Background: in a servo's gear train, a fast wheel and this pinion turn together on a fixed pin. Heights are from the wheel's underside.

- Wheel on the same axis: 0.6 mm thick, with a hole shaped to eight module 0.3 teeth, 2.69 mm over their tips. It is pressed on from below and must not slip.
- Driven wheel: 28 teeth, module 0.3, 25°, shift −0.4, at 5.4 mm centres, from 0.8 to 1.4 mm high.
- Pin: hardened, Ø0.99. Pressing the wheel on may close a bore by up to 0.01 mm.
- A washer lies under the gear; another gear's Ø1.74 thrust face begins at 1.5 mm. Keep 0.02 mm of float there.
- Tooth force 14 N at stall; up to 9,500 rpm, greased.
- Needed: 5,000 a year.

Eight teeth follow from the centre distance, and they also carry the wheel. Over the lowest 0.6 mm they are turned down to 2.7 mm, so the wheel grips only their ground tips, by 0.01 mm, while the tooth shapes take the torque. A 0.1 mm bevel starts the press.

Above the seat the full teeth run up to 1.48 mm. They cover the driven wheel and leave the 0.02 mm of float under the next gear. Their tips are turned to 3.16 mm to keep a land.

The bore is 1.01 mm, 0.01 over nominal, because the pressed wheel squeezes it. That leaves a rim of 0.44 mm under the tooth roots, thin but loaded by only 14 N.

It is 16MnCr5, turned, bored a little under size and hobbed, then case-hardened for wear. Hardening warps the bore, so it is lapped to size only afterwards, and seat and ends are ground. A 0.1 mm countersink at the top leads the pin in.

The model, in CadQuery:

```python
"""Pinion 1."""

from math import acos, cos, degrees, pi, radians, sin, tan
import cadquery as cq

MODULE = 0.3
PRESSURE_ANGLE, SHIFT, BACKLASH = 25, 0.4, 0.008  # pinions are shifted out, wheels in; backlash for each pinion
ROOT_FILLET, TOPPING = 0.4 * MODULE, 0.08
PINION_TEETH = {1: 7, 2: 8, 3: 10, 4: 10, 5: 10}
FACE_W = {1: 0.6, 2: 0.6, 3: 0.9, 4: 1.5, 5: 3.3}
FIRST_LEVEL, LEVEL_GAP, END_FLOAT = -0.3, 0.2, 0.02  # float at each thrust face; at worst 0.12 stays between two wheels
LEVEL = {mesh: FIRST_LEVEL + sum(FACE_W[k] + LEVEL_GAP for k in range(1, mesh)) for mesh in FACE_W}  # over the deck
BORE_A, BORE_B = 1, 1.6
BORE_CLOSURE = 0.01  # a pinion's bore is sized so much over, since its wheel squeezes it
GEAR_BORE = {1: BORE_A + BORE_CLOSURE, 2: BORE_B + BORE_CLOSURE, 3: BORE_A + BORE_CLOSURE}
HUB_H, LEAD_IN = 0.1, 0.1


def polar(radius, angle):
    return radius * cos(radians(angle)), radius * sin(radians(angle))


def root_d(teeth, shift):
    return MODULE * (teeth + 2 * shift - 2.5)


def pinion_d(mesh):
    """Pinions are turned under their full tip circle, which keeps a land on each tooth."""
    return MODULE * (PINION_TEETH[mesh] + 2 * SHIFT + 2) - TOPPING


def seat_d(gear):
    """Where it carries its wheel, a pinion's teeth are turned down to this."""
    return MODULE * (PINION_TEETH[gear + 1] + 1)


def pinion_top(gear):
    """The end of a pinion's teeth, over the underside of its wheel."""
    over = {1: LEVEL_GAP - HUB_H - END_FLOAT, 2: LEVEL_GAP - HUB_H - END_FLOAT, 3: HUB_H, 4: 0}[gear]
    return LEVEL[gear + 1] + FACE_W[gear + 1] + over - LEVEL[gear]


def flank(teeth, shift, inner_d, outer_d, thinning):
    """Radius and half angle of an involute tooth, from foot to tip."""
    pressure = radians(PRESSURE_ANGLE)
    base_r = MODULE * teeth / 2 * cos(pressure)
    at_base = (pi / 2 + 2 * shift * tan(pressure) - thinning / MODULE) / teeth + tan(pressure) - pressure
    radii = [(inner_d + (outer_d - inner_d) * k / 6) / 2 for k in range(7)]
    rolls = [acos(min(1, base_r / radius)) for radius in radii]
    return [(radius, degrees(at_base - tan(roll) + roll)) for radius, roll in zip(radii, rolls)]


def toothed(teeth, shift, inner_d, outer_d, thinning=BACKLASH, root_fillet=ROOT_FILLET):
    """The outline of a spur gear, with a tooth on +x and a full round in each root."""
    points = flank(teeth, shift, inner_d + 2 * root_fillet, outer_d, thinning)
    pitch = 360 / teeth
    foot_r, foot_half = points[0]
    outline = cq.Workplane("XY").moveTo(*polar(foot_r, -foot_half))
    for middle in (k * pitch for k in range(teeth)):
        rising = [polar(radius, middle - half) for radius, half in points]
        falling = [polar(radius, middle + half) for radius, half in reversed(points)]
        outline = (
            outline.spline(rising[1:], includeCurrent=True)
            .threePointArc(polar(outer_d / 2, middle), falling[0])
            .spline(falling[1:], includeCurrent=True)
            .threePointArc(polar(inner_d / 2, middle + pitch / 2), polar(foot_r, middle + pitch - foot_half))
        )
    return outline.close()


def pinion_outline(mesh, tip_d):
    return toothed(PINION_TEETH[mesh], SHIFT, root_d(PINION_TEETH[mesh], SHIFT), tip_d)


gear = 1

seat_r, clear_r = seat_d(gear) / 2, pinion_d(gear + 1)
seat = (
    cq.Workplane("XZ")
    .polyline([(seat_r - LEAD_IN, 0), (clear_r, 0), (clear_r, FACE_W[gear]), (seat_r, FACE_W[gear]), (seat_r, LEAD_IN)])
    .close()
    .revolve(360, (0, 0, 0), (0, 1, 0))
)

result = (
    pinion_outline(gear + 1, pinion_d(gear + 1))
    .extrude(pinion_top(gear))
    .cut(seat)
    .faces(">Z")
    .workplane(origin=(0, 0, 0))
    .cskHole(GEAR_BORE[gear], GEAR_BORE[gear] + 2 * LEAD_IN, 90)
)
```
